This part is the fixed core of a flooded thruster motor: it carries the stator and both shaft bearings, and seats in the thruster's hub.

Datum: the hub's seat, z = 0, with z along the shaft toward the propeller.

- Hub floor: 2 mm thick, with an 11 mm central hole. Two M3 screws at y = ±11 reach 5 mm past the seat.
- Stator: bore 8, from z = 9 to 27, bonded. Coated windings reach down to z = 6.5, at radii of 6.6 to 10.8.
- Magnet ring: turns, 30 mm across, lower edge at z = 7.5.
- Bearings: sleeves 5.56 across before they are pressed in, 6 long, with 9.5 mm flanges seated at z = 29.75 and -2.
- Lead: three cores, spliced and potted on the +x side, over a hub window of 10 mm mean radius and 76°.
- Torque 0.38 N m at peak, thrust 35 N; sea water at 100 m.
- 1,200 a year.

Two bearings, a stator and a pilot must share one axis, so the part is turned from 6061 bar, which also leads the stator's heat into the water. It is anodised against the sea.

- A 7.96 mm post takes the stator with room for adhesive. Peak torque puts 380 / 4 / 452 mm² = 0.2 MPa on that bond.
- One 5.5 mm bore runs right through, so the sleeves sit at the ends, as far apart as the part allows. Lead-ins start the press fit.
- A 12 mm boss holds the stator up and passes inside the windings.
- The flange is 29 mm across and 6 mm thick. It stays 0.5 mm below the windings, 1.5 mm below the magnet ring, and gives the screws 5 mm of thread.
- A 10.8 mm pilot centres the base in the hub.
- For the splices, an arc-shaped pocket is milled 4.5 mm deep between the screws, with a 5 mm hole up to the windings. Resin poured there fills both.

The part in CadQuery (millimetres):

```python
"""Motor base. The hub's seat, the brief's z = 0, lies at z = -13 here."""

import math

import cadquery as cq

SIDES = (1, -1)  # +y, -y
PARTING_Z = -13  # the hub's seat
HUB_WALL = 2
PILOT_D = 11
SCREW_R = 11  # two M3, through the hub's floor
LEAD_D = 5
POT_R = 10
POT_W = 6
POT_DEPTH = 4.5
POT_ARC = 76
BASE_D = 29
BASE_TOP = -7
STATOR_Z = -4
STATOR_BORE = 8
POST_TOP = 16.75
SLEEVE_D = 5.5
BASE_Z = PARTING_Z - HUB_WALL

MOTOR_SCREWS = [(0, s * SCREW_R) for s in SIDES]


def polar(radius, angle):
    a = math.radians(angle)
    return radius * math.cos(a), radius * math.sin(a)


def splice_pocket(plane):
    inner, outer, end = POT_R - POT_W / 2, POT_R + POT_W / 2, POT_ARC / 2
    return (
        plane.moveTo(*polar(outer, -end))
        .threePointArc((outer, 0), polar(outer, end))
        .tangentArcPoint(polar(inner, end), relative=False)
        .threePointArc((inner, 0), polar(inner, -end))
        .tangentArcPoint(polar(outer, -end), relative=False)
        .close()
    )


POST_R = (STATOR_BORE - 0.04) / 2
BASE_POST = [(POST_R - 0.4, POST_TOP), (POST_R, POST_TOP - 0.4), (POST_R, STATOR_Z), (6, STATOR_Z), (6, BASE_TOP),
             (BASE_D / 2 - 0.3, BASE_TOP), (BASE_D / 2, BASE_TOP - 0.3), (BASE_D / 2, PARTING_Z)]
BASE_PILOT = [(PILOT_D / 2 - 0.5, BASE_Z), (PILOT_D / 2 - 0.1, BASE_Z + 0.4), (PILOT_D / 2 - 0.1, PARTING_Z)]
LEAD_IN = 0.3

r = SLEEVE_D / 2
base = (
    cq.Workplane("XZ")
    .polyline([*BASE_POST, *BASE_PILOT[::-1], (r + LEAD_IN, BASE_Z), (r, BASE_Z + LEAD_IN), (r, POST_TOP - LEAD_IN), (r + LEAD_IN, POST_TOP)])
    .close()
    .revolve(360, (0, 0, 0), (0, 1, 0))
)
seat = cq.Workplane("XY", origin=(0, 0, PARTING_Z))
screws = seat.pushPoints(MOTOR_SCREWS).circle(3 / 2).extrude(BASE_TOP - PARTING_Z)
pocket = splice_pocket(cq.Workplane("XY", origin=(0, 0, PARTING_Z))).extrude(POT_DEPTH)
lead = (
    cq.Workplane("XY", origin=(POT_R, 0, PARTING_Z))
    .circle(LEAD_D / 2)
    .extrude(BASE_TOP - PARTING_Z)
)

result = base.cut(screws).cut(pocket).cut(lead)
```
